Two angular contact bearings carry a robot's forearm in an aluminium housing. We need the part that keeps their outer rings apart.

The housing bore is 99.94 mm. The rings are 100 mm outside, and their facing sides are 72 mm apart. Those sides can be pressed on from about 91 mm diameter outward. Between the inner rings turns a sleeve of 7075-T6 aluminium, up to 88 mm across, of the same 72 mm length. The two lengths must agree to a few microns, or the bearings lose their preload.

A cover clamps the stack of outer rings, which a shim chosen at fitting makes 0.03 mm longer than its room. Its screws can press with 65 kN at most. In work the housing warms by about 40 K, and the clamp has to survive that. The space is oily. Quantity: 200 a year.

Heat decides the material. Over 72 mm and 40 K, steel grows 72 × 11e-6 × 40 = 0.032 mm less than an aluminium housing, which would use up the whole 0.03 mm of clamp. An aluminium spacer grows with the housing, and only the steel bearing rings lag behind. I take 7075-T6 for its strength, and because the sleeve is made of it: the two lengths then still agree when both are warm.

The shape is a plain ring, 99.8 mm outside, so it slides into the bore. The 90 mm inside diameter covers the ring faces and leaves 1 mm all round the turning sleeve. Inside its chamfers that leaves 1,160 mm² of end face, which 65 kN presses with 56 MPa.

It is turned from both ends, then ground to length in one set-up with the sleeve. So the two agree, whatever their exact length is. Small chamfers keep burrs off the bearing faces.

The part in FreeCAD (millimetres):

```python
"""Roll spacer."""

import FreeCAD as App
import Part
from FreeCAD import Vector

LEAD_IN = 0.5

ROLL_SPAN = 72

outer = Part.makeCylinder(99.8 / 2, ROLL_SPAN)
inner = Part.makeCylinder(90 / 2, ROLL_SPAN)
part = outer.cut(inner)

# a chamfer on every square edge
edges = [e for e in part.Edges if isinstance(e.Curve, Part.Circle)]
result = part.makeChamfer(LEAD_IN, edges)
Part.show(result)
```
